- The middle wall of a two-jaw air gripper: it holds the guides and the fixed piston rods, and shares out the air.
- Datum: piston axis at mid-plate; x along the jaws' travel, y toward the base, z up, mm.
- Guide rods, 25 mm, run through at (y, z) = (50, ±42) and (-57, 0). Each has a flat at mid-length, facing the nearer y edge, and mustn't slide.
- A hollow piston rod enters from each side on the axis: M10 x 1, 10 long, behind a 12 mm shoulder seated 3.5 deep. It takes closing air.
- A sealed 12 mm air tube enters 10 deep from each side at y = 50. It takes opening air.
- Valve block on the face z = -75: closing port y = 0, opening port y = 25, M5 screws at y -17 and 42.
- Base on the face y = 73.5: M8 screws at z ±65, and a 12 mm pinion pin on the centre, held 6 deep.
- Jaw stops strike at x ±15, y 0, z ±52, with 1,800 N a jaw.
- Ten a year, 6 bar.

The stops fix the thickness at 30 mm. I mill the plate from 6061 and bore the three rod holes in one set-up, because the same rods also pass through both jaws.

One M10 x 1 thread runs right through, with a 12 mm pilot at each end, so both piston rods share an axis. Their tips end 3 mm apart. The closing port, an 8 mm drilling at y = 0, crosses that gap and feeds both.

The opening port at y = 25 has to reach the tubes at y = 50. A 5 mm drilling from the base's edge joins them, and an M6 thread takes a plug in its mouth. The pinion pin's seat lies over the same hole, bored to 11.98 mm for a press fit. Both ports also open upward in G1/4 threads, for plugs.

An M6 set screw reaches each guide rod's flat from the nearer edge. The two front corners are cut off by 9 mm.

The part in CadQuery (millimetres):

```python
"""Centre plate. The port on the piston axis closes the jaws and the other opens them; the upper mouths are plugged, and the check valve seals on the lower."""

import math
import cadquery as cq

LEAD = 0.5  # chamfer at each bore, seat and shaft end
UNDER = 0.02  # by which the pinion pin's seat is bored under size
DEPTH = 150
BASE_Y = 73.5
CENTRE_T = 30
CENTRE_NOSE = -75.5
NOSE_CHAMFER = 9
GUIDE_D = 25
GUIDE_FLAT = (12, 1)
GUIDE_LOCK = (6, 6)
TUBE_SEAT = 10.5
GUIDES = [(50, 42), (50, -42), (-57, 0)]  # y, z
CENTRE_SCREW_Z = 65
ROD_D = 12
ROD_THREAD = 10
ROD_PITCH = 1
ROD_PILOT = 3.5
TUBE_Y = 50
PORT_Y = (0, 25)
CHECK_SCREW_Y = (-17, 42)
G14 = (13.16, 1.337)
PINION_PIN = (12, 35)
PINION_FOOT = 6
WAYS = {"+X": (1, 0, 0), "-X": (-1, 0, 0), "+Y": (0, 1, 0), "-Y": (0, -1, 0), "+Z": (0, 0, 1), "-Z": (0, 0, -1)}
COARSE = {3: 0.5, 4: 0.7, 5: 0.8, 6: 1, 8: 1.25, 10: 1.5, 12: 1.75}
POINT = math.tan(math.radians(20))  # a 140 degree drill


def turned(profile):
    """The solid that the half section (radius, z) sweeps about z."""
    return cq.Workplane("XZ").polyline(profile).close().revolve(360, (0, 0, 0), (0, 1, 0))


def drilled(d, depth, through=False):
    r = d / 2
    tip = depth if through else depth + POINT * r
    return turned([(0, 0), (r, 0), (r, -depth), (0, -tip)])


def tapped(d, depth, through=False, pitch=0):
    if through:
        return drilled(d, depth, True)
    pitch = pitch or COARSE[d]
    r, pilot, deep = d / 2, round(d - pitch + 0.01, 1) / 2, depth + 3 * pitch
    return turned([(0, 0), (r, 0), (r, -depth), (pilot, -depth), (pilot, -deep), (0, -deep - POINT * pilot)])


def bored(d, depth):
    """A bore with a chamfered mouth and a flat floor."""
    r = d / 2
    return turned([(0, 0), (r + LEAD, 0), (r, -LEAD), (r, -depth), (0, -depth)])


def facing(way, origin):
    """A place whose z points that way."""
    return cq.Location(cq.Plane(origin, (0, 1, 0) if "X" in way else (1, 0, 0), WAYS[way]))


def holes(body, table):
    """Cuts each row (the face's outward way, the kind of hole, its mouths) from the body."""
    for way, bore, mouths in table:
        for mouth in mouths:
            body = body.cut(bore.val().moved(facing(way, mouth)))
    return body


def cheek(back, nose):
    """The plate seen along the rods, as corners (y, z)."""
    z, c = DEPTH / 2, NOSE_CHAMFER
    return [(back, z), (nose + c, z), (nose, z - c), (nose, c - z), (nose + c, -z), (back, -z)]


GUIDE_LOCKS = [("+Y", BASE_Y, GUIDES[:2]), ("-Y", CENTRE_NOSE, GUIDES[2:])]  # the edge that each rod's set screw comes from
CENTRE_HOLES = [
    ("+X", bored(GUIDE_D, CENTRE_T), [(CENTRE_T / 2, y, z) for y, z in GUIDES]),
    ("+X", drilled(6, CENTRE_T, True), [(CENTRE_T / 2, TUBE_Y, 0)]),
    ("+X", tapped(ROD_THREAD, CENTRE_T, True, ROD_PITCH), [(CENTRE_T / 2, 0, 0)]),
    *[(way, bored(ROD_D, TUBE_SEAT), [(WAYS[way][0] * CENTRE_T / 2, TUBE_Y, 0)]) for way in ("+X", "-X")],
    ("+Y", drilled(5, BASE_Y - PORT_Y[1]), [(0, BASE_Y, 0)]),
    ("+Y", bored(PINION_PIN[0] - UNDER, PINION_FOOT), [(0, BASE_Y, 0)]),
    ("+Y", tapped(6, 9), [(0, BASE_Y - PINION_FOOT, 0)]),
    ("+Y", tapped(8, 19), [(0, BASE_Y, s * CENTRE_SCREW_Z) for s in (1, -1)]),
    ("+Z", tapped(G14[0], 12, pitch=G14[1]), [(0, y, DEPTH / 2) for y in PORT_Y]),
    *[(way, drilled(8, DEPTH / 2 + 1), [(0, y, WAYS[way][2] * DEPTH / 2) for y in PORT_Y]) for way in ("+Z", "-Z")],
    ("-Z", tapped(5, 12), [(0, y, -DEPTH / 2) for y in CHECK_SCREW_Y]),
    *[(way, bored(ROD_D, ROD_PILOT), [(WAYS[way][0] * CENTRE_T / 2, 0, 0)]) for way in ("+X", "-X")],
    *[(way, tapped(GUIDE_LOCK[0], abs(edge - rods[0][0]) - GUIDE_D / 2 + GUIDE_FLAT[1], True), [(0, edge, z) for _, z in rods])
      for way, edge, rods in GUIDE_LOCKS],
]

plate = cq.Workplane("YZ").polyline(cheek(BASE_Y, CENTRE_NOSE)).close().extrude(CENTRE_T / 2, both=True)

result = holes(plate, CENTRE_HOLES)
```
